- Pushes the disposable tip off a pipette's nose. It moves 5 mm down with up to 30 N, and back.
- Heights are from the handle's foot. The tip's collar, 4.8 mm across with a 3.4 mm mouth, has its top at −102 mm. Start 1 mm above it.
- Inside stands a steel stem: 3.5 mm across at −101 mm, 3.9 mm from −95.6 mm up. A cone follows from −23 mm: 6.3 mm across up to −15 mm, 12.8 mm from −7 mm up, with a wider collar at +3.6 mm.
- Everything below −35 mm must enter a tube of 10 mm bore.
- An arm drives it through the open side of the handle, whose bore is 17.4 mm. The opening is 10.8 mm wide at the foot. Between +1.3 and +2.7 mm, a hook of the handle's cover reaches into the bore, to 7.9 mm from the axis. The arm's pocket lies between +1.4 and +3.5 mm, and a springy catch in it reaches to 12.1 mm from the axis. A 24° turn passes it.
- Users take it off by hand.
- Wiped with 70% ethanol; 50,000 a year.

The sleeve must be slim enough for a 10 mm tube and still surround a 3.9 mm stem. At −35 mm it is 8.1 mm across, which leaves nearly 1 mm all round.

It is injection moulded in PP, which withstands ethanol. One long core forms the bore, which widens from 3.9 mm at the tip to 13.3 mm at the top, so the core draws out upward.

- **Lower end:** at −101 mm, 1 mm above the collar. Its 3.9 mm bore and 5.3 mm outside cover a ring of the collar from 3.9 to 4.8 mm. At 30 N that ring carries 30 / 6 mm² = 5 MPa.
- **Top:** it ends at +3.4 mm, just under the cone's collar, and flares to cover the cone.
- **Lug:** 3 mm wide and 1.9 mm high, reaching 12.8 mm from the axis. It turns into the arm's pocket past the catch, so no tool is needed.
- **Pad:** a thicker sector beside the lug takes the arm's thrust.

The model, in CadQuery:

```python
"""Ejector sleeve."""

import math
import cadquery as cq

FOOT = 135
LUG_REACH = 12.8
CONE_FOOT = -23
TIP_L = 33
SLEEVE_Z = TIP_L + 1 - FOOT


def polar(r, angle):
    return r * math.cos(math.radians(angle)), r * math.sin(math.radians(angle))


sleeve = (
    cq.Workplane("XZ")
    .moveTo(1.95, SLEEVE_Z)
    .lineTo(2.65, SLEEVE_Z)
    .lineTo(2.95, SLEEVE_Z + 2.5)
    .lineTo(3.65, -78)
    .lineTo(4.2, -17)
    .spline([(4.7, -13.8), (6.2, -11.6), (8, -10.3)], includeCurrent=True)
    .lineTo(8.35, -9.6)
    .lineTo(8.45, 0.4)
    .lineTo(7.8, 0.4)
    .lineTo(7.75, 3.4)
    .lineTo(6.65, 3.4)
    .lineTo(6.5, -8)
    .lineTo(4, -12.2)
    .lineTo(3.35, -16)
    .lineTo(3.27, CONE_FOOT)
    .lineTo(2.15, SLEEVE_Z + 4)
    .close()
    .revolve(360, (0, 0, 0), (0, 1, 0))
)

# pad that takes the arm's thrust
pad = (
    cq.Workplane("XY", origin=(0, 0, 0.4))
    .moveTo(*polar(7.2, -18))
    .threePointArc((7.2, 0), polar(7.2, 18))
    .lineTo(*polar(9.3, 18))
    .threePointArc((9.3, 0), polar(9.3, -18))
    .close()
    .extrude(3.4 - 0.4)
)

# lug of the twist joint
lug = (
    cq.Workplane("XY", origin=(8, 0, 1.5))
    .box(LUG_REACH - 8, 3, 3.4 - 1.5, centered=(False, True, False))
)

result = sleeve.union(pad).union(lug)
```
